In a pool cleaner's flooded gearbox this double gear takes the turbine's speed down on its way to the wheels. Along y, it is driven by a 16-tooth pinion at y = 54 to 60.7 and drives a 74-tooth gear at y = 62.2 to 67.2, both of module 1 on one axis 44 mm away, with profile shifts of +0.35 and −0.35; it turns with a 6 mm steel shaft, knurled to 6.35 mm from y = 57.2 to 64.7, and must stop against a bearing's inner ring, 10.2 mm across, at y = 73. A spinning disc ends at y = 54 beside it, the housing leaves 38 mm of radius up to y = 61.8, the held turbine gives 0.084 N m, and 40,000 are made a year for wet, gritty running.

The 44 mm between axes fixes the teeth: 88 − 16 = 72 on the wheel and 88 − 74 = 14 on the pinion.

With the turbine held, the wheel receives 0.084 × 72/16 = 0.38 N m, so the pinion's teeth push with 0.38 / 0.007 m = 54 N. Over 5 mm of contact that is about 39 MPa at the root by Lewis, taking 0.28 for a standard 14-tooth form. The pinion's profile is shifted outward by 0.35, which thickens its teeth from 1.42 to 1.68 mm at the pitch circle. The wheel is shifted inward to match the turbine's pinion.

Acetal runs wet without grease. Moulding wheel and pinion as one, round the knurled shaft, keeps the torque inside the plastic. Backlash of 0.3 mm allows for swelling and scatter.

The wheel is 5 mm wide with a 2.4 mm web, and starts 1.2 mm from the disc. A 9.4 mm sleeve beyond the pinion ends 0.1 mm short of the bearing and touches only its inner ring.

CAD program (build123d, mm):

```python
"""Compound gear. Moulded on its shaft's knurl; its sleeve is the shoulder for the outer bearing.

The finished gear's z runs along the brief's y, from z = 0 on the wheel's face at y = 55.2.
"""

import math
from build123d import *

DRAFT = math.tan(math.radians(1))
LEAST = math.tan(math.radians(0.6))  # draft of ribs, bores and tall walls
LEAD_IN = 0.4
CLIP_T, GROOVE_W = 0.7, 0.75
E_CLIP = (5, 11, 4.11)
BEARING_W = 6
SHAFT_D = 6
KNURL_D = 6.35
KNURL_L = 7.5
MODULE, BACKLASH, DEDENDUM = 1, 0.3, 1.4  # room for the mouldings' scatter and for their swelling in water
WHEEL_TEETH = 72
PINION_TEETH = 14
TOOTH_SHIFT = 0.35  # outward on both pinions, inward on both wheels
GEAR_Y = 55.2
GEAR_W = 5
PINION_W = 7.8
GEAR_SLEEVE_D = 9.4
GEAR_HUB_R = 6.8
LEFT_BEARING_Y = 73
INNER_BEARING_Y = 31.5


def polar(radius, angle):
    return radius * math.cos(math.radians(angle)), radius * math.sin(math.radians(angle))


def profile(points, plane=Plane.XZ):
    """A closed sketch of lines; a point with a third entry is the middle of an arc."""
    ring, edges, k = [*points, points[0]], [], 0
    while k < len(points):
        if len(ring[k + 1]) == 3:
            edges.append(Edge.make_three_point_arc(ring[k], ring[k + 1][:2], ring[k + 2]))
            k += 2
        else:
            edges.append(Edge.make_line(ring[k], ring[k + 1]))
            k += 1
    return plane * Face(Wire(edges))


def turned(points, at=(0, 0, 0), way=(0, 0, 1), angle=360):
    """A profile of (radius, length) revolved about a line."""
    return Plane(at, z_dir=way) * Solid.revolve(profile(points), angle, Axis.Z)


def rod(start, end, diameter, slope=0):
    """A pin between two points that narrows by its draft."""
    run = Vector(end) - Vector(start)
    return turned([(0, 0), (diameter / 2, 0), (diameter / 2 - run.length * slope, run.length), (0, run.length)], start, run)


def post(at, start, end, diameter, slope=LEAST):
    return rod((*at, start), (*at, end), diameter, slope)


def spur(teeth, z, shift, phase=0):
    """Involute teeth of 20 degrees, with a tooth, or at phase 0.5 a gap, on +x."""
    pitch, pressure = MODULE * teeth / 2, math.radians(20)
    base, tip, root = pitch * math.cos(pressure), pitch + (1 + shift) * MODULE, pitch - (DEDENDUM - shift) * MODULE
    thick = (math.pi * MODULE - BACKLASH) / 2 + 2 * shift * MODULE * math.tan(pressure)

    def half(r):
        roll = math.acos(min(base / r, 1))
        return math.degrees(thick / (2 * pitch) + math.tan(pressure) - pressure - math.tan(roll) + roll)

    low, points = max(base, root), []
    for k in range(teeth):
        middle = 360 * (k + phase) / teeth
        flank = [(root, half(root))] * (low > root + 0.1) + [(low if low > root + 0.1 else root, half(low)),
            ((low + tip) / 2, half((low + tip) / 2), "arc"), (tip, half(tip))]
        points += [(*polar(r, middle - a), *arc) for r, a, *arc in flank] + [(*polar(r, middle + a), *arc) for r, a, *arc in flank[::-1]]
    return profile(points, Plane.XY.offset(z))


def gear_web(teeth, hub, low):
    """The two hollows that leave a rim, a hub and a web between them."""
    rim = MODULE * teeth / 2 - 4.7
    return [turned([(hub, z0), (rim, z0), (rim - 0.1, z1), (hub + 0.1, z1)]) for z0, z1 in ((low, low + 1.3), (low + GEAR_W, low + GEAR_W - 1.3))]


GEAR_CLIP_Y = LEFT_BEARING_Y + BEARING_W
GEAR_KNURL = (GEAR_Y + 2, GEAR_Y + 2 + KNURL_L)
GEAR_ENDS = (INNER_BEARING_Y + 0.3, GEAR_CLIP_Y + CLIP_T + 1.2)


def clip_groove(at, clip=E_CLIP):
    """From, to and diameter."""
    return at - (GROOVE_W - CLIP_T) / 2, at + (GROOVE_W + CLIP_T) / 2, clip[0]


GEAR_GROOVES = [clip_groove(GEAR_CLIP_Y)]


def shaft_profile(ends, grooves):
    r, points = SHAFT_D / 2, []
    for z0, z1, d in grooves:
        points += [(r, z0), (d / 2, z0), (d / 2, z1), (r, z1)]
    return profile([(0, ends[0]), (r - LEAD_IN, ends[0]), (r, ends[0] + LEAD_IN), *points, (r, ends[1] - LEAD_IN), (r - LEAD_IN, ends[1]),
                    (0, ends[1])])


def make_gear_shaft():
    with BuildPart() as shaft:
        revolve(shaft_profile(GEAR_ENDS, GEAR_GROOVES), Axis.Z)
        add(post((0, 0), *GEAR_KNURL, KNURL_D, 0))  # knurled, to hold the gear
    return shaft.part


with BuildPart() as gear:
    extrude(spur(WHEEL_TEETH, 0, -TOOTH_SHIFT, 0.5), amount=GEAR_W, dir=(0, 0, 1))
    under, over = gear_web(WHEEL_TEETH, GEAR_HUB_R, 0)[0], gear_web(WHEEL_TEETH, 8.8, 0)[1]
    add([under, over], mode=Mode.SUBTRACT)
    extrude(spur(PINION_TEETH, GEAR_W, TOOTH_SHIFT), amount=PINION_W, dir=(0, 0, 1))
    add(post((0, 0), GEAR_W + PINION_W, LEFT_BEARING_Y - 0.1 - GEAR_Y, GEAR_SLEEVE_D, DRAFT))
    add(Pos(0, 0, -GEAR_Y) * make_gear_shaft(), mode=Mode.SUBTRACT)

result = gear.part
```
